Where the two arms of a lift platform's scissor cross, a pair of these plates, one on each face of the inner arm's 80 × 40 mm bar, holds a fixed 17 mm steel pin on which the other arm turns. Measured from the pin axis, which lies on the bar's centre line, the bar offers M6 threads at 42 mm along and 20 mm across, to all four sides, and 5 mm dowels standing 5 mm proud at 42 mm each way on the centre line. The other arm pulls on the pin with up to 1.3 kN at 62 mm from this bar's middle, its nearest face turns 12.5 mm off the bar's face, and a 3 mm thick collar on the pin must fit in that gap; 240 plates are needed a year.

The pin sticks out to one side, so the two plates carry it as a couple. With their middles 49.5 mm apart, the near plate takes 1.3 × (62 + 24.8) / 49.5 = 2.3 kN. On a 17 mm pin in 9.5 mm plate that is about 14 MPa, so aluminium will do.

I laser-cut a 112 × 80 mm rectangle from 9.53 mm 6061 plate, as wide as the bar. With the collar it just fills the gap to the other arm. The pin hole is reamed to 16.97 mm, tight enough to hold the pin without play, and has a lead-in on the outer face, where the pin enters the first plate.

The other arm sweeps past 3 mm away, so the four M6 screws are countersunk flush. Blind dowel holes, 5.5 mm deep, open only towards the bar; they put the pin on the centre line and take the side load off the screws.

The part in CadQuery (millimetres):

```python
"""Centre pin plate."""

import cadquery as cq

PLATE = 9.53
LEAD_IN = 0.5
CLEAR = {3: 3.4, 4: 4.5, 5: 5.5, 6: 6.6, 8: 9}
SINK = 2.24  # ISO 10642: head across, in thread diameters
DOWEL_D = 5
ARM_DOWEL_HOLE = 5.5
ARM_W = 80
ARM_SLOT = ARM_W / 4
CENTRE_PITCH = 84
ARM_THREAD = 6
CENTRE_L, CORNER_R = 112, 2
CENTRE_SCREWS = [(a * CENTRE_PITCH / 2, b * ARM_SLOT) for a in (1, -1) for b in (1, -1)]
CENTRE_DOWELS = [(x, 0) for x, _ in CENTRE_SCREWS[::2]]
PIN_D = 17
TIGHT_PIN_HOLE = PIN_D - 0.03

plate = (
    cq.Workplane("XY")
    .box(CENTRE_L, ARM_W, PLATE, centered=(True, True, False))
    .edges("|Z")
    .fillet(CORNER_R)
    .faces(">Z")
    .workplane(origin=(0, 0, PLATE))
    .cskHole(TIGHT_PIN_HOLE, PIN_D + 2 * LEAD_IN, 90)
    .pushPoints(CENTRE_SCREWS)
    .cskHole(CLEAR[ARM_THREAD], SINK * ARM_THREAD, 90)
    .faces("<Z")
    .workplane(origin=(0, 0, 0))
    .pushPoints(CENTRE_DOWELS)
    .cboreHole(DOWEL_D - 0.2, DOWEL_D, ARM_DOWEL_HOLE, ARM_DOWEL_HOLE + 1)
)

result = plate
```
